At the tail of a racing quadcopter a video aerial has to point back and up, at 35 to 50 degrees from level, and survive being landed on. Design its holder; 500 a year.

Measure from the underside of the roof plate, midway between two posts at x = ±10; rearward is +y. The plate is 2 mm thick. Its tail is 27 mm wide and ends at y = 3.5, with a slot 10 mm wide cut in from there to y = −4. The posts are 5 mm across and end under the plate, and an M3 screw with a 5.7 mm head goes down into each.

The aerial's head is 16 mm across, and its plug is about 6 mm. The lead runs forward under the plate. Propeller discs of 64.8 mm radius are centred at (±67.2, 41.7). They pass 3 mm below the plate, and flexing blades need a gap in plan from anything down there.

The aerial gets pulled and struck, so its holder should stretch and spring back: TPU, injection moulded.

A socket with its axis 42 degrees above level has a 15.6 mm bore, 6.5 mm deep. It stretches 0.4 mm over the head and grips it without a screw. Outside it is 19 mm, a wall of 1.7 mm. A 6.5 mm passage takes the plug down through the plate's slot and out below, and the lead runs forward under the plate in a 5.5 mm channel.

The socket grows out of a flat pocket that slips over the plate's tail, with 1.4 mm of floor below and 2 mm of flange above. The two screws then only clamp it, and the plate carries any levering. The pocket's rear corners are cut back to keep 1.4 mm from the discs in plan.

The price is two extra cores in the mould. The leaning bore's has to be laid in by hand, and the pocket needs one of its own, flat and forked like the plate's tail, which draws out forward.

The model, in CadQuery:

```python
"""Aerial cup. A leaning socket on a flat pocket, which slips over the top plate's tail."""

import math

import cadquery as cq

PLATE_T = 2
STANDOFF_X, STANDOFF_Y = 10, 25.5
M3_CLEAR = 3.2
HEAD_ROOM_D = 6
TOP_NOSE = [(0, -27, 8), (7, -32.4, 1.5), (13.4, -31.2, 3.5), (14.4, -17, 25), (9.2, 1, 10), (13.8, 13.5, 12)]
TOP_TAIL = [(13.5, 29, 3.5), (5, 29, 1.5), (5, 21.5, 3)]  # forked round the aerial's lead
STANDOFF_D = 5
STRETCH = 0.4  # every bore that grips is so much under what it holds
FLANGE_T = 2
SOFT_PLAY = 0.3
AERIAL_HEAD_D = 16
CUP_Y, CUP_Z, CUP_TILT = 13.7, 10.5, 42
CUP_D, CUP_L, CUP_BORE, CUP_BORE_L, CUP_RIM_R = 19, 10.5, AERIAL_HEAD_D - STRETCH, 6.5, 0.7
CUP_FLOOR_L, CUP_PASSAGE = 9.5, 6.5
CUP_NECK_W, CUP_NECK_H, CUP_NECK_L = 28, 15.8, 22.5  # the oval into which the socket flares
CUP_FACET_Z, CUP_FACET_LEAN = 2.8, 21
CUP_TONGUE_ROWS = [(PLATE_T, -3.2, 10.2, 8.8), (3, -2.8, 10, 8), (4.5, -1.8, 10.6, 6.2), (6.5, -0.6, 11, 4.8), (9, 1.2, 9, 4.4)]  # height, middle y, width, length
LEAD_WAY_W = 5.5  # forward under the plate
POCKET_EDGE = [(15, -3.5, 1), (14.7, 1.4, 3), (12.4, 4.4, 3), (6, 8.5, 0)]  # its corners are cut back to keep 1.4 from a 5.1-inch propeller
POCKET_FLOOR, POCKET_BEVEL = 1.4, 0.9
STANDOFF_PAIR = [(STANDOFF_X, 0), (-STANDOFF_X, 0)]


def both_sides(half):
    """The corners of a half on +x, then those of its mirror image."""
    return half + [(-x, *rest) for x, *rest in reversed(half) if x]


def outline(corners):
    """A sketch with straight sides, each corner rounded to its own radius."""
    points = [c[:2] for c in corners]
    shape = cq.Sketch().polygon(points + points[:1])
    for x, y, radius in corners:
        if radius:
            shape = shape.reset().vertices(cq.selectors.NearestToPointSelector((x, y, 0))).fillet(radius)
    return shape.reset()


def top_plate_plan(y):
    """Seen from the standoffs at y."""
    return outline(both_sides(TOP_NOSE + TOP_TAIL)).moved(cq.Location((0, -y, 0)))


tilt = math.radians(CUP_TILT)
CUP = cq.Plane(origin=(0, CUP_Y, CUP_Z), xDir=(1, 0, 0), normal=(0, -math.cos(tilt), -math.sin(tilt)))  # z runs into the cup

front = POCKET_EDGE[0][1]
pocket = (
    cq.Workplane("XY", origin=(0, 0, -POCKET_FLOOR))
    .placeSketch(outline(both_sides(POCKET_EDGE)))
    .extrude(POCKET_FLOOR + PLATE_T + FLANGE_T)
    .faces(">Z")
    .edges()
    .fillet(POCKET_BEVEL)
)

neck = (
    cq.Workplane(CUP)
    .workplane(offset=CUP_L)
    .circle(CUP_D / 2)
    .workplane(offset=CUP_NECK_L - CUP_L)
    .ellipse(CUP_NECK_W / 2, CUP_NECK_H / 2)
    .loft()
)
cup = cq.Workplane(CUP).circle(CUP_D / 2).extrude(CUP_L).union(neck)

# A sloping facet runs down to the pocket's mouth, and a tongue lies on the plate ahead of it
side = (
    cq.Workplane("YZ")
    .moveTo(front, -POCKET_FLOOR)
    .lineTo(front, CUP_FACET_Z)
    .polarLine(2 * CUP_D, 90 - CUP_FACET_LEAN)
    .hLine(2 * CUP_D)
    .vLineTo(-POCKET_FLOOR)
    .close()
    .extrude(CUP_NECK_W, both=True)
)
tongue = cq.Solid.makeLoft(
    [
        cq.Wire.makeEllipse(wide / 2, long / 2, cq.Vector(0, y, z), cq.Vector(0, 0, 1), cq.Vector(1, 0, 0))
        for z, y, wide, long in CUP_TONGUE_ROWS
    ]
)
cup = cup.intersect(side).union(cq.Workplane(obj=tongue)).union(pocket)
cup = cup.cut(cq.Workplane("XY").placeSketch(top_plate_plan(STANDOFF_Y)).extrude(PLATE_T))

bore = (
    cq.Workplane(CUP)
    .transformed(rotate=(90, 0, 0))
    .polyline(
        [
            (0, 0),
            (CUP_BORE / 2, 0),
            (CUP_BORE / 2, CUP_BORE_L),
            (CUP_PASSAGE / 2, CUP_FLOOR_L),
            (CUP_PASSAGE / 2, CUP_NECK_L),
            (0, CUP_NECK_L),
        ]
    )
    .close()
    .revolve(360, (0, 0, 0), (0, 1, 0))
)
lead_way = (
    cq.Workplane("XY")
    .box(LEAD_WAY_W, -front, POCKET_FLOOR, centered=(True, False, False))
    .translate((0, front, -POCKET_FLOOR))
)
cup = cup.cut(bore).cut(lead_way)
cup = (
    cup.faces(cq.selectors.NearestToPointSelector((0, CUP_Y, CUP_Z)))
    .edges()
    .fillet(CUP_RIM_R)  # also the head's lead-in
)

standoffs = cq.Workplane("XY").pushPoints(STANDOFF_PAIR).circle(STANDOFF_D / 2 + SOFT_PLAY).extrude(-POCKET_FLOOR)
screws = cq.Workplane("XY").pushPoints(STANDOFF_PAIR).circle(M3_CLEAR / 2).extrude(PLATE_T + FLANGE_T)
heads = (
    cq.Workplane("XY", origin=(0, 0, PLATE_T + FLANGE_T))
    .pushPoints(STANDOFF_PAIR)
    .circle(HEAD_ROOM_D / 2)
    .extrude(CUP_D)
)

result = cup.cut(standoffs).cut(screws).cut(heads)
```
